Twenty bases a year are needed for an indoor robot of 18 kg loaded, whose front castor pushes up with as much as 100 N in a hard stop downhill, 165 mm ahead of the drive axle. From the axle's middle, x backward and y to the robot's right, the base takes: drive blocks, M5 at (±31, ±161) and 4 mm dowels at (±22, ±161); pillars, M5 at (-135, ±120), (45, ±138), (170, ±92); a bent castor bracket, M5 at (-154 and -121, ±97); guide pins, M5 at (187, ±64); a circuit board, M3 at (-98 and -34, 0 and ±95); a sensor hood, M3 at (-86, ±46), with a plug at (-77, 0); a panel, M4 at (123, 158), (162, 117); and a skirt of 223.5 inside radius, M4 from below at radius 199.3, ±62° and ±125°. It must clear 125 mm wheels from y = ±170, axle 27.5 above its underside, and castors sweeping 68 about (-195, 0) and 47 about (165, 0).

Everything bolts to one level, so a flat plate does the job: 5052 aluminium, 3 mm, laser cut with all its holes in one go. Across the axle it is 336 mm wide, so W = 336 × 3² / 6 = 504 mm³, and 100 × 165 / 504 gives 33 MPa, well below yield.

The outline is a 218 mm radius, 5.5 mm inside the skirt, cut straight at x = -165. The castor cut-outs are 72.5 and 52 mm in radius, almost 5 mm beyond each sweep; both run out through the edge. The wheel notches start at y = ±168 and are 130 mm long, which leaves about 7.5 mm before and behind the tyre.

Holes for the bent bracket are 6 mm, since bends vary; other M5 holes are 5.5 mm. The skirt's and hood's screws come from below, so their holes are sized for pressed-in nuts. A 12 × 30 mm slot passes the sensor plug.

The model, in CadQuery:

```python
"""Chassis. z = 0 is its underside, 27.5 below the axle's middle."""

import math
import cadquery as cq

PLATE = 3
CLEAR = {3: 3.4, 4: 4.5, 5: 5.5, 10: 10.5}
WIDE = {4: 5, 5: 6}  # for screws into welded or bent pieces
CLINCH = {3: (4.2, 6.3, 1.5), 4: (5.4, 7.9, 2), 5: (6.4, 8.7, 2)}  # hole, across, high
BASE_R = 225
SKIRT_T = 1.5
LUG_W = 20
LUG_HOLE = 24
LUG_R = math.sqrt((BASE_R - SKIRT_T) ** 2 - (LUG_W / 2) ** 2)
LUG_ANGLES = [62, 125, -125, -62]
CHASSIS_R, CHASSIS_FRONT = 218, -165
FRONT_PILLARS = [(-135, 120), (-135, -120)]
MIDDLE_PILLARS = [(45, 138), (45, -138)]
REAR_PILLARS = [(170, 92), (170, -92)]
PILLARS = FRONT_PILLARS + MIDDLE_PILLARS + REAR_PILLARS
WHEEL_NOTCH_L, WHEEL_NOTCH_Y = 130, 168
CASTOR_ROOM = 5
MOTOR_Y = 154
BLOCK_SCREWS = 62
BLOCK_DOWELS = 44
BLOCK_ROW = 7
DOWEL_HOLE = 4.2
FRONT_CASTOR = dict(d=75, w=25, h=100, trail=30, head=44, cup=5, t=2.5, hub=29, axle=8, stem=10, stem_l=25)
REAR_CASTOR = dict(d=50, w=18, h=70, trail=22, head=36, cup=4, t=2, hub=22, axle=6, stem=8, stem_l=15)
FRONT_X = -195
REAR_X = 165
BRIDGE_L = 55
BRIDGE_X = CHASSIS_FRONT + BRIDGE_L / 2
BRIDGE_HOLES = (33, 194)
GUIDE_SPAN = 128
GUIDE_BACK = REAR_CASTOR["trail"]  # the guides stand beside the trailing wheel, so that its load doesn't cock them
PANEL_ANGLE = 44
PANEL_R = 215
PANEL_HOLES = 56
PANEL_HOLE_IN = 17
BOARD_X = -66
BOARD_HOLES = (64, 95)
LINE_X = -86
LINE_HOLES = 92
LINE_SOCKET = 9
PLUG_SLOT = (12, 30)


def polar(r, angle):
    return r * math.cos(math.radians(angle)), r * math.sin(math.radians(angle))


def grid(dx, dy, x=0, nx=2, ny=2):
    return [(x + (i - (nx - 1) / 2) * dx, (j - (ny - 1) / 2) * dy) for i in range(nx) for j in range(ny)]


LUG_SCREWS = [polar(LUG_R - LUG_HOLE, a) for a in LUG_ANGLES]
GUIDES = grid(0, GUIDE_SPAN, REAR_X + GUIDE_BACK, nx=1)
BRIDGE_SCREWS = grid(*BRIDGE_HOLES, BRIDGE_X)
BLOCK_SCREW_HOLES = grid(BLOCK_SCREWS, 2 * (MOTOR_Y + BLOCK_ROW))
PANEL_SCREWS = [
    polar(
        math.hypot(PANEL_R - PANEL_HOLE_IN, PANEL_HOLES / 2),
        PANEL_ANGLE + side * math.degrees(math.atan2(PANEL_HOLES / 2, PANEL_R - PANEL_HOLE_IN)),
    )
    for side in (-1, 1)
]
STANDOFFS = grid(*BOARD_HOLES, BOARD_X, ny=3)
HOOD_SCREWS = grid(0, LINE_HOLES, LINE_X, nx=1)


def holes(plate, d, points):
    """Round holes through the plate."""
    return plate.pushPoints(points).circle(d / 2).cutBlind(PLATE)


def castor_sweep(c):
    return c["trail"] + c["d"] / 2 + CASTOR_ROOM


chassis = (
    cq.Workplane("XY")
    .circle(CHASSIS_R)
    .extrude(PLATE)
    .pushPoints([(CHASSIS_FRONT - CHASSIS_R / 2, 0)])
    .rect(CHASSIS_R, 2 * CHASSIS_R)
    .cutBlind(PLATE)
)
chassis = holes(chassis, 2 * castor_sweep(FRONT_CASTOR), [(FRONT_X, 0)])
chassis = (
    chassis.pushPoints([(CHASSIS_R, 0)])
    .slot2D(2 * (CHASSIS_R - REAR_X) + 2 * castor_sweep(REAR_CASTOR), 2 * castor_sweep(REAR_CASTOR))
    .cutBlind(PLATE)
    .pushPoints([(0, CHASSIS_R), (0, -CHASSIS_R)])
    .rect(WHEEL_NOTCH_L, 2 * (CHASSIS_R - WHEEL_NOTCH_Y))
    .cutBlind(PLATE)
)
chassis = (
    chassis.edges("|Z")
    .filter(lambda e: abs(e.Center().y) > 1 and abs(e.Center().x - REAR_X) > 1)
    .fillet(PLATE)
)

chassis = holes(chassis, CLEAR[5], PILLARS + GUIDES + BLOCK_SCREW_HOLES)
chassis = holes(chassis, WIDE[5], BRIDGE_SCREWS)
chassis = holes(chassis, DOWEL_HOLE, grid(BLOCK_DOWELS, 2 * (MOTOR_Y + BLOCK_ROW)))
chassis = holes(chassis, CLEAR[4], PANEL_SCREWS)
chassis = holes(chassis, CLINCH[4][0], LUG_SCREWS)
chassis = holes(chassis, CLEAR[3], STANDOFFS)
chassis = holes(chassis, CLINCH[3][0], HOOD_SCREWS)

plug_slot = (
    cq.Workplane("XY")
    .box(*PLUG_SLOT, PLATE, centered=(True, True, False))
    .edges("|Z")
    .fillet(PLATE)
    .translate((LINE_X + LINE_SOCKET, 0, 0))
)

result = chassis.cut(plug_slot)
```
